Behind a row of soda valves lies a header tube that feeds seven of them. One branch per valve carries the soda across.

Distances are from the rear face of the valve's mounting block, along the branch:
- A push-in fitting for 10 mm tube has its mouth at 24 mm and its internal stop at 6 mm. It seals on the tube's outside with an O-ring.
- The header's axis is at 60.5 mm, square to the branch. It is 304 tube, 16 mm outside with a 1 mm wall, and has a 10.1 mm hole for each branch.
- The header joint must be permanent and reachable for the tool that makes it.
- Carbonated water near 3 °C, at up to 8.6 bar; food contact.
- 21,000 a year.

Fitting and header stand in line, so the branch is a straight piece of 10 × 1 mm tube in 304, which resists soda and welds to the header. At 8.6 bar its hoop stress is 0.86 × 8 / 2 = 3.4 MPa, so the wall is set by welding and by the fitting's grip, not by pressure.

It is 49 mm long. One end reaches the fitting's stop, 18 mm inside the mouth. The other ends 5.5 mm from the header's axis: the header's round side falls away to 6.2 mm there, so the tube still enters its hole all round. It stands only 1.5 mm into the bore at the crown.

The header is welded up before its branches enter their fittings, so no fitting stands in the TIG torch's way. The ends are sawn square and deburred to spare the O-ring, and the welded manifold is passivated.

The part in FreeCAD (millimetres):

```python
"""Manifold stub, along Y. The rear face of the valve's mounting block lies at y = MOUNT_Y (201.5), not at 0."""

import FreeCAD as App
import Part
from FreeCAD import Vector

THICK = 1.5
TUBE, TUBE_WALL = 10, 1
TOWER_FRONT = 203
MOUNT_Y = TOWER_FRONT - THICK
HEADER_Y = 262

start, end = MOUNT_Y + 6, HEADER_Y - 5.5

origin, along = Vector(0, start, 0), Vector(0, 1, 0)
outer = Part.makeCylinder(TUBE / 2, end - start, origin, along)
bore = Part.makeCylinder(TUBE / 2 - TUBE_WALL, end - start, origin, along)

result = outer.cut(bore)
Part.show(result)
```
